- Four of these hold encoder plates above the ends of two rotary actuators. Two more hold a cover above one of the plates.
- Datum: the housing's end face. M4 threads, 10 mm deep, lie 120.5 mm from the axis. The flat face ends at 124.5 mm.
- A turning rim, 116 mm in radius, rises 13 mm beside them.
- The encoder plate is 4.8 mm thick. The encoder's nose reaches 7 mm below its top face, and its body stands 24 mm above.
- The magnet's face is 21 mm above the housing; the nose should be 1 to 2.5 mm from it.
- Screws in stock: M4 x 35. Damp air; 240 a year.

One length can do both jobs. At 25 mm the encoder's nose stands 25 + 4.8 − 7 = 22.8 mm above the housing, 1.8 mm from the magnet. Over the plate, the same 25 mm clears the encoder's body by 1 mm.

The outside diameter has little choice. Between the turning rim at 116 mm and the edge of the face at 124.5 there are 8.5 mm. An 8 mm spacer centred on the thread runs from 116.5 to 124.5, so it sits fully on the face and misses the rim by 0.5 mm. The 4.5 mm bore lets it shift 0.25 mm on the screw, which could halve that gap, so push it outward, away from the rim, while the screw is tightened. Its edge then overhangs the flat by up to 0.25 mm, which does no harm: at that point 1.5 mm of its 1.75 mm wall still bears on the face.

The 4.5 mm bore passes the M4 screw, which then has 5.2 mm of thread in the housing. Plain S355 bar, turned and cut off square, is stiff enough; zinc plating keeps damp off.

The part in build123d (millimetres):

```python
"""Bridge spacer."""

from functools import cache
from build123d import *

CLEAR = {3: 3.4, 4: 4.5, 5: 5.5, 6: 6.6, 8: 9, 10: 11, 12: 13.5, 16: 17.5, 20: 22, 24: 25}
SPACER_L = 25


def outline(points, plane=Plane.XY):
    """A sketch through corners (x, y) or (x, y, radius)."""
    with BuildSketch(plane) as sketch:
        Polygon(*[p[:2] for p in points], align=None)
        for x, y, radius in (p for p in points if len(p) == 3):
            fillet(sketch.vertices().sort_by_distance((x, y, 0))[0], radius)
    return sketch.sketch


def lathe(points, plane=Plane.XY, mode=Mode.ADD):
    """Revolves corners (r, z) about the plane's normal."""
    revolve(outline(points, Plane(plane.origin, plane.x_dir, -plane.y_dir)), Axis(plane.origin, plane.z_dir), mode=mode)


def spacer(d, bore, length):
    with BuildPart() as piece:
        lathe([(bore / 2, 0), (d / 2, 0), (d / 2, length), (bore / 2, length)])
    return piece.part


@cache
def make_bridge_spacer():
    return spacer(8, CLEAR[4], SPACER_L)


result = make_bridge_spacer()
```
